Under the fixed block of a floating sander, a plate has to close the block's seal recess, hold the guide wipers and take the end stops. Measured from its underside and the tool's axis, the block's face lies at z = 10.2 and is 65 x 60 mm, reaching from x = -30 to 35, with M3 screws coming down at x and y ±22.25. A 24 mm seal rests on the axis at z = 10.2. Spline nuts, 16 mm across, end at z = 1.6 at x ±19.25, y ±10, each above a 1 mm felt ring on an 8 mm rod.

The moving head, 0.3 mm below when closed, sends up a 20 mm post with a 2 mm O-ring round its foot. The post then ends at z = 7.7, and an 18 mm plunger on top of it runs on through the seal. At y ±21 come 5 mm stop screws, with 13 mm springs and 10 mm buffers landing at z = 2. The springs press with 11 N each, and a run-off brings 0.5 J. Yearly need: 600.

The plate is a set of stepped holes at fixed centres, which suits milling from 6061-T6, followed by anodising. Its plan repeats the block's, so the two meet in a plain seam.

The post enters a 20.4 mm bore with 0.2 mm all round and ends 2.5 mm below the top face; only the plunger passes right through. That bore is smaller than the 24 mm seal, so the plate's top face holds the seal in place.

Each nut has a 16.2 mm pocket, loose enough that the block alone locates the nut. A lip 0.6 mm thick with a 9 mm hole remains below and carries the felt ring.

The spring pockets are 14 mm wide and leave a 2 mm floor with a 5.5 mm hole for the stop screw; spring and buffer both land there. Round the post, a recess 25 mm wide and 1.65 mm deep leaves 1.95 mm for the O-ring at closing, so the 2 mm cord touches before the metal does. The four M3 threads run right through the plate.

CAD program (build123d, mm):

```python
"""Guide plate."""

from build123d import *

SIDE = 60
HALF = SIDE / 2
OVERHANG = 5  # the plate and the block above it reach this much further on +x
CORNER = 2  # cut on the upright edges
BREAK = 0.4  # cut on the edges at the seams and on the mouths of seats
PLATE_H = 10.2
FRONT_MARK, LEFT_MARK = 0.5, 0.8  # depths of the 90 degree grooves that mark the tool axis
TIE_XY = 22.25
TIE_D = 3
PLUNGER_WAY = 20.4  # bore of the guide plate
BUFFER_RECESS_D = 25
BUFFER_RECESS_DEPTH = 1.65
ROD_X = 19.25
ROD_Y = 10
NUT_CLEAR = 16.2
WIPER_LIP = 0.6
WIPER_LIP_D = 9
STOP_Y = 21
STOP_CLEAR = 5.5
SPRING_POCKET_D = 14
SPRING_FLOOR = 2


def four(x, y):
    return [(x, y), (-x, y), (-x, -y), (x, -y)]


def cut_corners(x0, x1):
    """Plan of a block from x0 to x1, anticlockwise."""
    return [(x0 + CORNER, -HALF), (x1 - CORNER, -HALF), (x1, CORNER - HALF), (x1, HALF - CORNER),
            (x1 - CORNER, HALF), (x0 + CORNER, HALF), (x0, HALF - CORNER), (x0, CORNER - HALF)]


FIXED_PLAN = cut_corners(-HALF, HALF + OVERHANG)
TIES = four(TIE_XY, TIE_XY)
RODS = four(ROD_X, ROD_Y)
STOPS = [(0, STOP_Y), (0, -STOP_Y)]


def centre_marks(*faces):
    """Sections of the V grooves on the faces named."""
    with BuildSketch() as marks:
        if "front" in faces:
            with Locations((0, -HALF)):
                RegularPolygon(FRONT_MARK, 4)
        if "left" in faces:
            with Locations((-HALF, 0)):
                RegularPolygon(LEFT_MARK, 4)
    return marks.sketch


def rims(part, radius, z):
    """The circular edges of that radius at that height."""
    return [e for e in part.edges().filter_by(GeomType.CIRCLE) if abs(e.radius - radius) < 1e-4 and abs(e.arc_center.Z - z) < 1e-4]


with BuildPart() as plate:
    with BuildSketch():
        Polygon(*FIXED_PLAN, align=None)
    extrude(amount=PLATE_H)
    chamfer(plate.edges().group_by(Axis.Z)[0] + plate.edges().group_by(Axis.Z)[-1], BREAK)
    extrude(centre_marks("front", "left"), amount=PLATE_H, mode=Mode.SUBTRACT)
    Hole(PLUNGER_WAY / 2)
    Hole(BUFFER_RECESS_D / 2, BUFFER_RECESS_DEPTH)
    with Locations((0, 0, PLATE_H)):
        with Locations(*RODS):
            CounterBoreHole(WIPER_LIP_D / 2, NUT_CLEAR / 2, PLATE_H - WIPER_LIP)
        with Locations(*STOPS):
            CounterBoreHole(STOP_CLEAR / 2, SPRING_POCKET_D / 2, PLATE_H - SPRING_FLOOR)
        with Locations(*TIES):
            Hole(TIE_D / 2)
    chamfer(rims(plate, NUT_CLEAR / 2, PLATE_H) + rims(plate, PLUNGER_WAY / 2, BUFFER_RECESS_DEPTH), BREAK)

result = plate.part
```
